Three antennas stand at the tail of a small drone, where crashes bend them. They need one holder that gives way and springs back.

Datum: the axis of a 3.5 mm standoff, at the underside of the main plate; x forward, z up, mm.

- The plate is 2 thick. Its tail is 6.2 wide and ends at x = -3.2; use it against turning.
- A post of the guard, 6 across, presses up round the standoff at z = -5.1.
- Control antenna: a rod 1.8 across and 51 long, lying crosswise at x = -10.8, z = 2.5. Its middle 16.4 is a barrel 5.7 across.
- Two video antennas, 3 across and 19 long, tips at (-8.2, ±17.7, 14), leaning 19° back and 25° outward. Leave their upper 12 free. Each lead is 1.1 thick and ends in a plug 2.4 across.

It must take and release each antenna without tools. Quantity: 4,000 a year.

An elastic holder can bend with the antennas and also grip them without screws, so I mould it in TPU.

The block slips over the standoff and has a slot for the plate's tail, 0.2 mm wider all round, which stops it turning. Its underside is at z = -5.4, so the guard's post squeezes it by 0.3 mm and takes out the play.

Two arms run back to sleeves 6.8 mm across, one on each side of the control antenna's barrel, which they keep centred. A 1.2 mm slit, facing forward and up, lets the rod snap in.

Each video antenna sits in a 2.7 mm seat, 0.3 mm tighter than its sleeve. The seat is slit 1.8 mm wide toward the front. The 1.1 mm lead is laid in through the slit, so its plug needn't pass the bore, and the slit lets the seat spring open.

Pockets from below keep the block and arms from becoming thick lumps. The block's pocket reaches just under the rear end of the plate's slot. If it rose as high as the arms' pockets, to z = -0.2, it would leave a skin of 0.2 mm there, too thin for TPU to fill. So it ends 1 mm lower, at z = -1.2, which leaves 1.2 mm.

The model, in FreeCAD:

```python
"""Tail holder. The origin is the drone's: the standoff's axis stands at x = -28, and the plate's underside lies at z = 28."""

import math
import FreeCAD as App
import Part
from FreeCAD import Vector

SIDES = (-1, 1)
DRAFT = 1
MOTOR_Y = 32.6
PLATE_Z, PLATE_T = 28, 2
PLATE_TOP = PLATE_Z + PLATE_T
TAIL_X = -28
PLATE_EDGE = [(18.4, 0, 3), (22.6, 6.5, 4), (23.6, 11, 2), (23.6, 15, 1.5), (43.6, 17.1, 1), (43.9, 13.5, 3), (50.6, 13.6, 3.2),
              (50.5, 20.6, 3.2), (45.6, 20.3, 2.5), (31.7, 31.3, 2), (32, 35.9, 2), (29.6, 37.9, 2), (25.6, 37.2, 2), (22, 33.5, 2),
              (3.4, 30.3, 2), (1.7, 31.2, 2), (-1.7, 31.2, 2), (-3.4, 30.3, 2), (-22, 33.5, 2), (-25.6, 37.2, 2), (-29.6, 37.9, 2),
              (-32, 35.9, 2), (-31, 28.6, 2), (-27.3, 26.5, 2), (-19, 15.3, 1.5), (-25.7, 3.1, 1.5), (-31.2, 3.1, 3)]
STANDOFF_D = 3.5
HOLDER_X, HOLDER_W, HOLDER_Z, HOLDER_ARM_Z, HOLDER_RISE = (-34.7, -25.1), 12.6, 22.6, 26.5, 28.6
DIPOLE_X = -38.8
DIPOLE_Z = 30.5
DIPOLE_D = 1.8
SLEEVE_D, SLEEVE_Y, SLEEVE_SLIT, SLEEVE_SLIT_ANGLE = 6.8, (8.4, 16.5), 1.2, 40
WHIP_TIP, WHIP_BACK, WHIP_OUT = (-36.2, 17.7, 42), 19, 25
WHIP_D = 3
WHIP_L = 19
SOCKET_BORE, SOCKET_LEAD_IN, SOCKET_SLIT = 2.7, 0.3, 1.8  # the seat springs open at its slit; the lead is laid in there, so its plug needn't pass
HOLDER_CORES = [(-32.3, 0, 2, 9.6, 26.8), (DIPOLE_X, 11.6, 3.4, 3.4, 27.8), (DIPOLE_X, -11.6, 3.4, 3.4, 27.8)]  # x, y, length, width and top of the pockets underneath; the first stays 1.2 below the plate's slot
SOCKET_D, SOCKET_NOSE, SOCKET_FROM, SOCKET_FOOT = 5.6, 1.2, 13.4, (-30.8, 10, 9.4)  # from the tip along the antenna; x, y and diameter of the foot


def flipped(corners):
    """The same corners on the other side of the centre line."""
    return [(x, -y, r) for x, y, r in reversed(corners)]


def both_halves(corners):
    return [*corners, *(c for c in flipped(corners) if c[1])]


def both_halves_across(corners):
    return [*corners, *((-x, y, r) for x, y, r in reversed(corners))]


def anticlockwise(corners):
    return sum(a[0] * b[1] - b[0] * a[1] for a, b in zip(corners, corners[1:] + corners[:1])) > 0


def corner_arcs(corners):
    """Start, middle and end of the arc at each (x, y, radius) corner; a radius shrinks where the sides are too short for it."""
    points = [Vector(x, y, 0) for x, y, _ in corners]
    count = len(points)
    ways = [((points[k - 1] - p).normalize(), (points[(k + 1) % count] - p).normalize()) for k, p in enumerate(points)]
    halves = [a.getAngle(b) / 2 for a, b in ways]
    needs = [c[2] / math.tan(half) for c, half in zip(corners, halves)]
    fits = [min(1, 0.97 * (points[(k + 1) % count] - p).Length / max(needs[k] + needs[(k + 1) % count], 1e-9)) for k, p in enumerate(points)]
    arcs = []
    for k, (p, (a, b), half) in enumerate(zip(points, ways, halves)):
        leg = needs[k] * min(fits[k - 1], fits[k])
        rise = leg * math.tan(half) * (1 / math.sin(half) - 1)
        arcs.append((p + a * leg, p + (a + b).normalize() * rise if leg else p, p + b * leg))
    return arcs


def rounded_face(corners):
    """The face inside (x, y, radius) corners."""
    arcs, edges = corner_arcs(corners if anticlockwise(corners) else corners[::-1]), []
    for (start, middle, end), following in zip(arcs, arcs[1:] + arcs[:1]):
        if (end - start).Length > 1e-6:
            edges.append(Part.Arc(start, middle, end).toShape())
        edges.append(Part.makeLine(end, following[0]))
    return Part.Face(Part.Wire(edges))


def side_block(corners):
    """The block inside (x, z, radius) corners in side view, over the whole width."""
    face = rounded_face(corners)
    face.Placement = App.Placement(Vector(0, MOTOR_Y, 0), App.Rotation(Vector(1, 0, 0), 90))
    return face.extrude(Vector(0, -2 * MOTOR_Y, 0))


def widening(diameter, length):
    """A diameter after that length of draft."""
    return diameter + 2 * length * math.tan(math.radians(DRAFT))


def drafted_block(x_from, x_to, width, y, radii, top, bottom):
    """A rounded block that widens from its top to its bottom; the radii are those at x_from and x_to."""
    wires = []
    for z in (top, bottom):
        grow = widening(0, top - z) / 2
        low, high = y - width / 2 - grow, y + width / 2 + grow
        rear, front = x_from - grow, x_to + grow
        face = rounded_face([(rear, low, radii[0] + grow), (front, low, radii[1] + grow),
                             (front, high, radii[1] + grow), (rear, high, radii[0] + grow)])
        wires.append(face.translated(Vector(0, 0, z)).OuterWire)
    return Part.makeLoft(wires, True, True)


def between_walls(half, z, lean, x_from, x_to):
    """The room between two side walls that stand half from the middle at height z, and open upward by lean degrees."""
    low, high = (half + (level - z) * math.tan(math.radians(lean)) for level in (0, 60))
    corners = [(-low, 0), (low, 0), (high, 60), (-high, 60), (-low, 0)]
    face = Part.Face(Part.makePolygon([Vector(x_from, across, level) for across, level in corners]))
    return face.extrude(Vector(x_to - x_from, 0, 0))


def plane_at(origin, x_dir, z_dir):
    return App.Placement(origin, App.Rotation(x_dir, z_dir.cross(x_dir), z_dir, "ZXY"))


def whip_plane(side, along=0):
    """On the axis of a video antenna, that far from its tip, with z pointing down along it."""
    x, y, z = WHIP_TIP
    back, out = (math.tan(math.radians(angle)) for angle in (WHIP_BACK, WHIP_OUT))
    way = Vector(back, -side * out, -1).normalize()
    return plane_at(Vector(x, side * y, z) + way * along, Vector(1, 0, 0) - way * way.x, way)


def holder_underside():
    """All that lies under the tail holder, whose arms rise toward the sides and the rear, and the pockets that keep its walls even."""
    rear = DIPOLE_X - SLEEVE_D / 2
    face = rounded_face(both_halves_across([(MOTOR_Y, 0, 0), (MOTOR_Y, HOLDER_RISE, 0), (SLEEVE_Y[1] + 0.3, HOLDER_RISE, 0), (SLEEVE_Y[0] + 2.6, HOLDER_Z, 0)]))
    face.Placement = App.Placement(Vector(0, 0, 0), App.Rotation(Vector(1, 1, 1), 120))
    under = face.extrude(Vector(2 * DIPOLE_X, 0, 0))
    under = under.fuse(side_block([(2 * DIPOLE_X, 0, 0), (0, 0, 0), (0, HOLDER_Z, 0), (rear + 0.4, HOLDER_Z, 3), (rear - 0.1, HOLDER_ARM_Z, 0), (2 * DIPOLE_X, HOLDER_ARM_Z, 0)])).removeSplitter()
    for x, y, length, width, top in HOLDER_CORES:
        under = under.fuse(drafted_block(x - length / 2, x + length / 2, width, y, (0.8, 0.8), top, HOLDER_Z - 1)).removeSplitter()
    return under


def sleeve_bore():
    """The slit hole that grips the receiver antenna."""
    bore = Part.makeCylinder(DIPOLE_D / 2, 2 * MOTOR_Y, Vector(DIPOLE_X, -MOTOR_Y, DIPOLE_Z), Vector(0, 1, 0))
    slit = Part.makeBox(SLEEVE_D / 2 + 0.1, 2 * MOTOR_Y, SLEEVE_SLIT, Vector(DIPOLE_X, -MOTOR_Y, DIPOLE_Z - SLEEVE_SLIT / 2))
    slit = slit.rotated(Vector(DIPOLE_X, 0, DIPOLE_Z), Vector(0, 1, 0), -SLEEVE_SLIT_ANGLE)
    return bore.fuse(slit).removeSplitter()


def holder_moulding():
    rear, front, top = DIPOLE_X - SLEEVE_D / 2, DIPOLE_X + SLEEVE_D / 2, DIPOLE_Z + SLEEVE_D / 2
    # two arms that end in the sleeves of the receiver antenna
    holder = side_block([(rear + 0.1, top, SLEEVE_D / 2), (rear - 0.1, HOLDER_Z, 0), (TAIL_X - 2, HOLDER_Z, 0), (TAIL_X - 2.1, HOLDER_ARM_Z, 0),
                         (front + 0.1, HOLDER_ARM_Z, 0), (front - 0.1, top, SLEEVE_D / 2)])
    holder = holder.common(between_walls(SLEEVE_Y[1], DIPOLE_Z, -DRAFT, 2 * DIPOLE_X, 0))
    holder = holder.cut(between_walls(SLEEVE_Y[0], DIPOLE_Z, DRAFT, 2 * DIPOLE_X, HOLDER_X[0] + 1))
    # the block round the standoff, and the sockets of the video antennas
    holder = holder.fuse(drafted_block(*HOLDER_X, HOLDER_W, 0, (2, 0.5), PLATE_TOP, HOLDER_Z)).removeSplitter()
    for side in SIDES:
        mouth = whip_plane(side, SOCKET_FROM)
        ahead = mouth.Rotation.multVec(Vector(1, 0, 0))
        foot = plane_at(Vector(SOCKET_FOOT[0], side * SOCKET_FOOT[1], HOLDER_Z - 1), Vector(ahead.x, ahead.y, 0), Vector(0, 0, -1))
        turn = App.Placement(Vector(0, 0, 0), App.Rotation(Vector(0, 0, 1), side * 17))  # the loft's seam runs inside the slit
        rings = []
        for plane, diameter in ((whip_plane(side, SOCKET_FROM - SOCKET_NOSE), WHIP_D + 1.6), (mouth, SOCKET_D), (foot, SOCKET_FOOT[2])):
            ring = Part.Wire(Part.makeCircle(diameter / 2))
            ring.Placement = plane * turn
            rings.append(ring)
        holder = holder.fuse(Part.makeLoft(rings, True, True)).removeSplitter()
    holder = holder.cut(holder_underside())
    holder = holder.cut(sleeve_bore())
    # the plate's tail keys the holder against turning
    tail = rounded_face(both_halves(PLATE_EDGE[-3:])).makeOffset2D(0.2)
    holder = holder.cut(tail.translated(Vector(0, 0, PLATE_Z)).extrude(Vector(0, 0, PLATE_T)))
    return holder.cut(Part.makeCone(STANDOFF_D / 2 + 0.1, STANDOFF_D / 2 + 0.2, PLATE_Z - HOLDER_Z, Vector(TAIL_X, 0, HOLDER_Z)))


def socket_room():
    """Along a video antenna: the lead-in, the seat and the way of the lead, all slit toward the front."""
    mouth, seat, half, reach = SOCKET_FROM - SOCKET_NOSE, SOCKET_BORE / 2, SOCKET_SLIT / 2, SOCKET_FOOT[2] / 2 + 1
    start, end = mouth - 0.5, WHIP_L + 6
    profile = [(0, start), (seat + SOCKET_LEAD_IN, start), (seat + SOCKET_LEAD_IN, mouth), (seat, mouth + SOCKET_LEAD_IN), (seat, WHIP_L), (0, WHIP_L), (0, start)]
    room = Part.Face(Part.makePolygon([Vector(x, 0, z) for x, z in profile])).revolve(Vector(0, 0, 0), Vector(0, 0, 1), 360)
    # the way of the lead is round at the back and widens toward the front
    wide = widening(SOCKET_SLIT, reach) / 2
    a, b, c, d = Vector(0, -half, start), Vector(reach, -wide, start), Vector(reach, wide, start), Vector(0, half, start)
    slit = Part.Wire([Part.makeLine(a, b), Part.makeLine(b, c), Part.makeLine(c, d), Part.Arc(d, Vector(-half, 0, start), a).toShape()])
    return room.fuse(Part.Face(slit).extrude(Vector(0, 0, end - start))).removeSplitter()


holder = holder_moulding()
for side in SIDES:
    holder = holder.cut(socket_room().transformed(whip_plane(side).toMatrix()))

result = holder.removeSplitter()
Part.show(result)
```
